A spring can helps to lift a robot's lower arm. Your piece joins the can to the elbow's shaft.

Datum: the shaft's axis, and the collar on the shaft beside which the eye runs.
- From the collar, a matched pair of tapered bearings, 62 mm outside, sits between 13 and 51 mm, its outer rings between 17 and 47 mm. A 45 × 55 × 7 mm seal sits before it. A cap of 86 mm diameter closes the eye at 64 mm, with three M4 screws on a 75 mm circle.
- The can's flat head is 230 mm across and 104 mm from the shaft's axis. The can's centre line is 33.5 mm from the collar. The head is 28 mm thick, with a 22 mm hole in the middle for an M20 × 60 cap screw from inside.

The can pulls with 8 to 20 kN as the arm leans, and the shaft turns to and fro in the eye. 400 a year.

The pull is steady in direction, from the bearing to one central screw, so a plain block is enough. I mill it from C45 in two set-ups. A casting would need a pattern for a shape that is nearly a block anyway.

The block is 61 mm wide and starts 3 mm from the collar, which puts its middle on the can's line. Its 88 mm height supports the whole 86 mm cap. Beside the bearing bore, 26 × 61 mm of steel carry 20 kN at 13 MPa.

All seats are cut from the cap's side, so bearing and seal share one axis. The bearing seat is 0.03 mm tight. The seal is pressed in from this side too. A sharp edge where it enters its 55 mm bore, 13 mm from the collar, could shave the seal's rubber, so that edge has a lead-in 1 mm long at 20°. The other 6 mm of the seal's width sit in the full bore.

The end face is square to the can's line and has an M20 thread 36 mm deep. The screw enters 32 mm. At 20 kN its 245 mm² stress area sees about 82 MPa. The two free corners are rounded to 12 mm.

CAD program (CadQuery, mm):

```python
"""Top eye. The shaft's axis is z; z = 0 is the block's face 3 mm from the collar, and x runs toward the can."""

import math
import cadquery as cq

PITCH = {4: 0.7, 20: 2.5}
LEAD_IN = 1

N7 = 0.03
ROD_BEARING = (62, 18, 14)  # outer diameter, width, cup: width of a tapered bearing's outer ring
CAGE_ROOM = 4
ROD_SEAL = 55  # outer diameter
EYE_GAP = 3
EYE_LIP = 13
EYE_FACE = 64
EYE_WIDTH = EYE_FACE - EYE_GAP
ROD_CAP_BOLTS = (75, 3)  # circle's diameter, count

CAN_TOP = 104
EYE_SIZE = 88
TOP_EYE_CORNER = 12
SEAL_MOUTH, SEAL_SLOPE = EYE_LIP - EYE_GAP, 2 * math.tan(math.radians(20))  # where the seal enters its bore; how much its lead-in widens per mm


def turn(profile):
    """A solid turned about z from points (radius, z)."""
    return cq.Workplane("XZ").polyline(profile).close().revolve(360, (0, 0, 0), (0, 1, 0))


def tapped(d, depth):
    """The cutter for a blind tapped hole, down from the origin: the thread, then the drill's end."""
    drill = d - PITCH[d]
    drilled = depth + 3 * PITCH[d]
    return turn([(0, 0.5), (d / 2, 0.5), (d / 2, -depth), (drill / 2, -depth),
                 (drill / 2, -drilled), (0, -drilled - 0.3 * drill)])


length = CAN_TOP
size = EYE_SIZE
corner = TOP_EYE_CORNER
width = EYE_WIDTH

eye = (
    cq.Workplane("XY")
    .box(length + size / 2, size, width, centered=(False, True, False))
    .translate((-size / 2, 0, 0))
    .edges("|Z and <X")
    .fillet(corner)
)

# The seal's bore with its lead-in, the room for the cage, and the bearing's seat
bearing_outer, bearing_width, bearing_cup = ROD_BEARING
seal = ROD_SEAL / 2
cage = (bearing_outer - CAGE_ROOM) / 2
seat = (bearing_outer - N7) / 2
seat_end = SEAL_MOUTH + bearing_width - bearing_cup
bore = turn([
    (0, -1),
    (seal, -1),
    (seal, SEAL_MOUTH - LEAD_IN),
    (seal + SEAL_SLOPE / 2 * LEAD_IN, SEAL_MOUTH),
    (cage, SEAL_MOUTH),
    (cage, seat_end),
    (seat, seat_end),
    (seat, width - LEAD_IN),
    (seat + LEAD_IN, width),
    (seat + LEAD_IN, width + 1),
    (0, width + 1),
])
eye = eye.cut(bore)

# The can's thread
can_hole = tapped(20, 36).rotate((0, 0, 0), (0, 1, 0), 90).translate((length, 0, width / 2))
eye = eye.cut(can_hole)

# The cap's bolts
cap_hole = tapped(4, 10).val()
bolt_circle, bolts = ROD_CAP_BOLTS
cap_holes = (
    cq.Workplane("XY", origin=(0, 0, width))
    .polarArray(bolt_circle / 2, 0, 360, bolts)
    .eachpoint(lambda loc: cap_hole.moved(loc), useLocalCoordinates=True)
)
eye = eye.cut(cap_holes)

result = eye
```
